The job is the iron of an induction motor's rotor: 250 W, two poles, 50 or 60 Hz, turning at up to 3,450 rpm.

It is pressed on a 20.04 mm shaft seat and lies inside a stator of 60 mm bore, 45 mm long, with 24 slots. The two cores stand level with each other. Play in the housing's fit can move the rotor 0.035 mm off centre.

A conductor cage will be cast straight through the core. Its end rings cover radii 17 to 29.2 mm on both faces, and the passages for its bars are yours to shape. After casting, the outside is skimmed. Peak torque is 4 N m. The motor must start smoothly in any position. We need 10,000 a year.

Alternating flux calls for thin sheets, so the core is stamped from 0.5 mm M400-50A and interlocked into a 45 mm stack, 90 sheets, to match the stator.

The finished diameter is 59.4 mm, an air gap of 0.3 mm. That is small enough to keep the magnetising current down and more than eight times the possible offset.

There are 18 bar slots, a different number from the stator's 24, and the stack is twisted by 15°, one stator slot, so the rotor doesn't lock or cog at start. Each slot is drop-shaped, from a 2.5 mm radius outside to 1.4 mm inside. That keeps the iron teeth between them about 4.1 mm wide all along.

The slots are closed: a 0.9 mm bridge holds the metal in during casting and leaves a whole surface to skim. They reach from 18.6 to 28.8 mm radius, so both end rings cover them. The 20 mm bore is reamed after casting and grips the shaft by 0.04 mm.

The model, in build123d:

```python
"""Rotor core."""

from functools import cache
from build123d import *

CORE_L = 45
STATOR_BORE = 60
AIR_GAP = 0.3
ROTOR_BORE = 20
BARS, SKEW, BAR_OUT, BAR_IN = 18, 15, (26.3, 2.5), (20, 1.4)
ROTOR_D = STATOR_BORE - 2 * AIR_GAP


def turned(profile, rounds=()):
    """A solid of revolution about z from (r, z) corners; rounds: (corner's index, radius)."""
    with BuildPart() as p:
        with BuildSketch(Plane.XZ) as s:
            Polygon(*profile, align=None)
            for i, r in rounds:
                fillet(s.vertices().sort_by_distance((*profile[i], 0))[0], r)
        revolve(axis=Axis.Z)
    return p.part


def ring(d, bore, z0, z1):
    return turned([(bore / 2, z0), (d / 2, z0), (d / 2, z1), (bore / 2, z1)])


@cache
def rotor_bar():
    """A drop-shaped bar, skewed by one stator slot."""
    (x1, r1), (x0, r0) = BAR_OUT, BAR_IN
    with BuildSketch() as s:
        with BuildLine():
            ThreePointArc((x1, -r1), (x1 + r1, 0), (x1, r1))
            Line((x1, r1), (x0, r0))
            ThreePointArc((x0, r0), (x0 - r0, 0), (x0, -r0))
            Line((x0, -r0), (x1, -r1))
        make_face()
    return Solid.extrude_linear_with_rotation(s.face(), (0, 0, 0), (0, 0, CORE_L), SKEW)


stock = 0

with BuildPart() as p:
    add(ring(ROTOR_D + 2 * stock, ROTOR_BORE - 2 * stock, 0, CORE_L))
    with PolarLocations(0, BARS):
        add(rotor_bar(), mode=Mode.SUBTRACT)

result = p.part
```
